Eight bonded magnets form one row, 34 mm long, on a servo motor's rotor, and something must hold them if the adhesive lets go at 3,000 rpm. Each weighs 14 g. Their crowns stand 30.5 mm from the axis and fall to 28.2 mm at the edges, 20.5° either side of the middle. The stator's bore is 31.5 mm in radius, and at least 0.5 mm of running gap must remain. The magnetic field through this space ripples as the stator's teeth pass, and that must not induce losses. There are two rows to a rotor, 40,000 a year.

At 3,000 rpm each magnet pulls outwards with about 40 N. A metal sleeve would carry that easily, but the changing field would drive currents in it. Glass tape wound wet with resin and cured doesn't conduct.

The wall is 0.3 mm. Eight magnets give 320/2π = 51 N of hoop tension on 0.3 × 34 mm, about 5 MPa, which is little for glass. It leaves a running gap of 0.7 mm. The tape is wound taut, so it lies on each crown and runs straight across to the next magnet. The band covers the row's full 34 mm, and no magnet has an unsupported end.

The model, in CadQuery:

```python
"""Rotor band. Taut tape over one row: it follows each magnet's crown and runs straight to the next."""

from math import cos, radians, sin
import cadquery as cq

STACK_L = 68
POLES = 8
ROWS = 2
ROW_L = STACK_L / ROWS
CORE_R = 27
MAGNET_T = 3.5
MAGNET_EDGE = 1.2
MAGNET_ANGLE = 20.5
BAND_T = 0.3


def polar(r, angle):
    return r * cos(radians(angle)), r * sin(radians(angle))


top, (x, y) = CORE_R + MAGNET_T, polar(CORE_R + MAGNET_EDGE, MAGNET_ANGLE)
crown_r = (y ** 2 + (top - x) ** 2) / (2 * (top - x))


def wrap(r):
    return cq.Workplane("XY").polygon(POLES, 2 * (top - crown_r)).offset2D(r).extrude(ROW_L)


band = wrap(crown_r + BAND_T).cut(wrap(crown_r))

result = band
```
